This plate closes the outboard side of a crawler's track and holds the outer ends of its axles. Datum: rear wheel axle; positions are (forward, up) in mm.

- M5 axle screws: (0, 0), (79, 0), (158, 0).
- Two spacer blocks: M5 at (39, 0), (195, 0), (39, 17.5), (195, 17.5).
- Top spacer: M5 at (58, 50.5), (146, 50.5).
- Front axle, about (298, 0): a 10 mm bush that slides 12 forward and 4 back.
- Side guard: headed studs, 9 mm neck and 13 mm head, seated at (61, 17.5) and (248, 17.5) after sliding 8 aft; M5 lock screw at (118, 1.5).
- The moving pads' backs pass 32.5 from the end axles' centres; stay inside them.
- Loads: 210 N aft through the studs, 220 N through the front block, 310 N at the rear axle.
- Submerged in dirty water, handled in service. 40 a year.

Everything here is a hole pattern in one plane, so the plate is laser cut from 4 mm 5052-H32, which stands up well to water, and powder coated.

The front bush runs in a slot 10.3 mm wide with 16 mm between its end centres, exactly its travel. The guard's studs enter 14 mm holes and slide aft into 9.5 mm slots. The slots end behind the studs, so a blow from ahead pushes the guard home: 105 N on each stud over 9 × 4 mm is 3 MPa.

The outline stays 20 mm below and behind the rear axle, 12.5 mm inside the pads' backs. At the front it runs further out, to leave about 9 mm of metal ahead of the slot. With the axle pushed right back, the pads still clear it by about 2 mm.

The upper edge is highest where the top spacer is bolted on. The outline is chamfered 0.4 mm on both faces, for hands and so that the coat holds on the edge.

The part in CadQuery (millimetres):

```python
"""Outer plate, drawn flat: x runs aft and y up (called z below). The rear wheel axle lies at (292, 44.5), so the brief's (forward, up) is (292 - forward, 44.5 + up) here."""

from math import acos, asin, cos, pi, radians, sin, tan
import cadquery as cq

CLEAR = {2.5: 2.9, 3: 3.4, 4: 4.5, 5: 5.5}
PITCH, LINKS = 12.7, 66
LINK_H = 12
TAB_HEIGHT = 8
PAD_CROWN = 12
PLATE_T = 4
DRIVE_X, DRIVE_Z, REAR_X = 214, 151, 292
ROLLER_X = (134, 213)
PLATE_NOSE = -32
PLATE_SHOULDER = (53, 78)
PLATE_END_R = 20
PLATE_EDGE = 0.4
BEAM_X = (130, 262)
BEAM_TOP = 105
BEAM_H = 20
BEAM_BOLT_X = (146, 234)
BEAM_Z = BEAM_TOP - BEAM_H / 2
WHEEL_D = 37
WHEEL_R = (WHEEL_D + LINK_H) / 2  # to the line of the pins
AXLE_Z = WHEEL_R + TAB_HEIGHT + PAD_CROWN
TAKE_UP, RECOIL = 12, 4
SLIDE_W = 10.3
TEETH = 14
SPROCKET_R = PITCH / 2 / sin(pi / TEETH)
SPROCKET_TURN, SEATED = 102, range(-3, 2)  # its keyway stands so far up from +x; the seats that hold a roller, counted from there
BAR = 20
RAIL_Z = 82
CROSS_X = (97, 253)
CROSS_Z = RAIL_Z - BAR
GUARD_TOP = 82
GUARD_STUDS = [(44, 62), (231, 62)]
GUARD_SCREW = (174, 46)
GUARD_SLIDE = 8
STUD_NECK = 9
STUD_HEAD = 13


def turn(v, angle):
    """A flat vector turned by an angle in radians."""
    return cq.Vector(v.x * cos(angle) - v.y * sin(angle), v.x * sin(angle) + v.y * cos(angle))


SEATS = [cq.Vector(DRIVE_X, DRIVE_Z) + turn(cq.Vector(SPROCKET_R, 0), radians(SPROCKET_TURN + k * 360 / TEETH)) for k in SEATED]


def climb(foot_x, idler_x, way, seat):
    """The pitches from the ground run round an idler (way is 1 at the rear) and up to seat, each link's edge on the tread."""
    pin, count = cq.Vector(foot_x, AXLE_Z - WHEEL_R), 0
    while True:
        hub = cq.Vector(idler_x, AXLE_Z) - pin
        graze = turn(hub.normalized(), -way * asin(min(WHEEL_R / hub.Length, 1)))
        if way * graze.cross(seat - pin).z < 0:
            return count + (seat - pin).Length / PITCH
        pin, count = pin + graze * PITCH, count + 1


def taut_chain():
    """Where the spring holds the front idler."""
    foot_x, front_x = DRIVE_X, 0
    for _ in range(20):
        up, down = climb(foot_x, REAR_X, 1, SEATS[0]), climb(foot_x, front_x, -1, SEATS[-1])
        foot_x += (up - round(up)) * PITCH
        front_x += (up + len(SEATS) - 1 + down - LINKS) * PITCH / 2
    return front_x


FRONT_X = taut_chain()
WHEEL_X = (FRONT_X, *ROLLER_X, REAR_X)


def corner(before, point, after):
    """A corner (x, y, radius) as the start, middle and end of its arc."""
    tip, radius = cq.Vector(*point[:2]), point[2]
    a, b = (cq.Vector(*before[:2]) - tip).normalized(), (cq.Vector(*after[:2]) - tip).normalized()
    half = acos(a.dot(b)) / 2
    arc = [tip + a * (radius / tan(half)), tip + (a + b).normalized() * (radius * (1 / sin(half) - 1)), tip + b * (radius / tan(half))]
    return [(p.x, p.y) for p in arc]


def outline(points):
    """A closed outline; the third number rounds each corner."""
    corners = [corner(points[k - 1], p, points[(k + 1) % len(points)]) for k, p in enumerate(points)]
    line = cq.Workplane("XY").moveTo(*corners[-1][-1])
    for start, middle, end in corners:
        line = line.lineTo(*start).threePointArc(middle, end)
    return line.close()


def track_plate_outline():
    """The part that both plates of a track share, as (x, z)."""
    nose, tail, foot = PLATE_NOSE, REAR_X + PLATE_END_R, AXLE_Z - PLATE_END_R
    return outline([(nose, foot, 18), (tail, foot, 18), (tail, AXLE_Z + 12, 20), (BEAM_X[1] + PLATE_T, BEAM_Z - 12, 10), (BEAM_X[1] + PLATE_T, BEAM_TOP, 2),
                    (BEAM_X[0], BEAM_TOP, 2), (BEAM_X[0], GUARD_TOP, 5), (*PLATE_SHOULDER, 20), (nose, AXLE_Z + 12, 12)])


AXLE_SCREWS = [(x, AXLE_Z) for x in (*WHEEL_X[1:], *CROSS_X)]
PLATE_BOLTS = [(x, CROSS_Z) for x in CROSS_X] + [(x, BEAM_Z) for x in BEAM_BOLT_X]

plate = track_plate_outline().extrude(PLATE_T).faces("|Z").edges().chamfer(PLATE_EDGE)

plate = (
    plate.pushPoints([*AXLE_SCREWS, *PLATE_BOLTS, GUARD_SCREW])
    .circle(CLEAR[5] / 2)
    .cutBlind(PLATE_T)
    .pushPoints([(FRONT_X + (RECOIL - TAKE_UP) / 2, AXLE_Z)])
    .slot2D(TAKE_UP + RECOIL + SLIDE_W, SLIDE_W)
    .cutBlind(PLATE_T)
)

# The guard hangs in its keyholes, which open forward.
result = (
    plate.pushPoints([(x - GUARD_SLIDE / 2, z) for x, z in GUARD_STUDS])
    .slot2D(GUARD_SLIDE + STUD_NECK + 0.5, STUD_NECK + 0.5)
    .cutBlind(PLATE_T)
    .pushPoints([(x - GUARD_SLIDE, z) for x, z in GUARD_STUDS])
    .circle(STUD_HEAD / 2 + 0.5)
    .cutBlind(PLATE_T)
)
```
